Design the rear shell of a sander's cabinet: the flat back, the rear half of the left side, and the rear jamb of a door on the right. Taking the spindle axis and the base's top as datum, the sides lie at 186 mm and the back at 183 mm, with corners bevelled 20 mm wide and 22 mm deep to match base and head; a floor plate and a top frame (upper face at 600 mm) fit inside, the front shell joins it level with the axis, and the door opening ends 136 mm behind the axis, where a 15 mm deep door swings 111 degrees and stops against this piece. A 0.75 kW fan-cooled motor hangs below the 417 mm level and its warm air must leave at the back, an M16 cord gland sits 135 mm left of the axis and 231 mm up, the load is 500 N, and 1,500 are made a year for dusty workshops.

The load is small for a shell of this girth: beside the vents, 500 N on about 480 × 1.5 mm of sheet is 0.7 MPa. So 1.5 mm DC01 is enough, laser cut and folded without special tools, then welded to its neighbours and powder coated with them.

Eight slots of 120 × 7 mm let the motor's air out, about 66 cm² in all. They begin 493 mm up, above the motor, where warm air gathers. At 12 mm pitch, 5 mm of metal stays between them. The gland has a 16.2 mm hole, which its M16 thread passes and its nut covers.

The sheet is 599 mm high and ends 1 mm under the frame's upper face, so the head bears on the frame. The jamb turns in by 20 mm, 5 mm deeper than the door. Outline edges are broken by 0.3 mm for the hands that lift and clean the cabinet.

The model, in FreeCAD:

```python
"""Cabinet back."""

import FreeCAD as App
import Part
from FreeCAD import Vector
from math import sin, tan

EDGE_BREAK = 0.3  # on cut edges of sheet that a hand meets
FRONT = Vector(0, -1, 0)
BASE_H = 59
CAB_X, CAB_Y, CAB_H = 186, 183, 599  # half width, half depth, height of the shell
BEVEL_X, BEVEL_Y = 20, 22
SKIN = 1.5
OPENING_Y = 136
JAMB = 20
VENTS, VENT_L, VENT_W = [(-90, 556 + 12 * k) for k in range(8)], 120, 7  # the motor's air leaves at the back
CORD_X = -135
CORD_Z = 290
GLAND_HOLE = 16.2


def outline(points):
    """A polygon in XY; a third number rounds that corner."""
    corners = []
    for k, (u, v, *radius) in enumerate(points):
        corner = Vector(u, v, 0)
        if not radius:
            corners.append([corner])
            continue
        r = radius[0]
        before = (Vector(*points[k - 1][:2], 0) - corner).normalize()
        after = (Vector(*points[(k + 1) % len(points)][:2], 0) - corner).normalize()
        half = before.getAngle(after) / 2
        middle = (before + after).normalize() * (r / sin(half) - r)
        reach = r / tan(half)
        corners.append([corner + before * reach, corner + middle, corner + after * reach])
    edges = []
    for k, corner in enumerate(corners):
        edges.append(Part.LineSegment(corners[k - 1][-1], corner[0]).toShape())
        if len(corner) == 3:
            edges.append(Part.Arc(*corner).toShape())
    return Part.Face(Part.Wire(edges))


def inset(points, by):
    """The same open line moved to its left."""
    moved, last = [], len(points) - 1
    ways = [(Vector(*b[:2], 0) - Vector(*a[:2], 0)).normalize() for a, b in zip(points, points[1:])]
    for k, (u, v, *radius) in enumerate(points):
        before, after = ways[max(k - 1, 0)], ways[min(k, last - 1)]
        step = (before + after) * (by / (1 + before.dot(after)))
        radius = [r - by if before.cross(after).z > 0 else r + by for r in radius]
        moved.append((u - step.y, v + step.x, *radius))
    return moved


def folded(points, thickness):
    """The section of a bent sheet, whose metal lies to the left of the line."""
    return outline(points + inset(points, thickness)[::-1])


def obround(x, z, length, width):
    """A level slot on the back of the cabinet."""
    r = width / 2
    a, b = x - length / 2 + r, x + length / 2 - r
    return Part.Face(Part.Wire([
        Part.LineSegment(Vector(a, CAB_Y, z - r), Vector(b, CAB_Y, z - r)).toShape(),
        Part.Arc(Vector(b, CAB_Y, z - r), Vector(b + r, CAB_Y, z), Vector(b, CAB_Y, z + r)).toShape(),
        Part.LineSegment(Vector(b, CAB_Y, z + r), Vector(a, CAB_Y, z + r)).toShape(),
        Part.Arc(Vector(a, CAB_Y, z + r), Vector(a - r, CAB_Y, z), Vector(a, CAB_Y, z - r)).toShape(),
    ]))


FOLD = 2 * SKIN


def cabinet_back():
    line = [(CAB_X - JAMB, OPENING_Y), (CAB_X, OPENING_Y, FOLD),
            (CAB_X, CAB_Y - BEVEL_Y, FOLD), (CAB_X - BEVEL_X, CAB_Y, FOLD),
            (BEVEL_X - CAB_X, CAB_Y, FOLD), (-CAB_X, CAB_Y - BEVEL_Y, FOLD), (-CAB_X, 0)]
    shell = folded(line, SKIN).extrude(Vector(0, 0, CAB_H))
    openings = [Part.makeCylinder(GLAND_HOLE / 2, SKIN, Vector(CORD_X, CAB_Y, CORD_Z - BASE_H), FRONT)]
    for x, z in VENTS:
        openings.append(obround(x, z - BASE_H, VENT_L, VENT_W).extrude(FRONT * SKIN))
    return shell.cut(openings).Solids[0]


def is_square(edge):
    """True for a sharp edge, false for the lines where a bend runs into a flat."""
    centre = edge.CenterOfMass
    if abs(centre.z - CAB_H / 2) > 0.01:
        return True
    return abs(centre.y) < 0.01 or abs(centre.x - (CAB_X - JAMB)) < 0.01


sheet = cabinet_back()
thickness = SKIN

square = [edge for edge in sheet.Edges if is_square(edge) and not edge.isClosed()]
result = sheet.makeChamfer(EDGE_BREAK, [edge for edge in square if edge.Length > thickness + EDGE_BREAK])
Part.show(result)
```
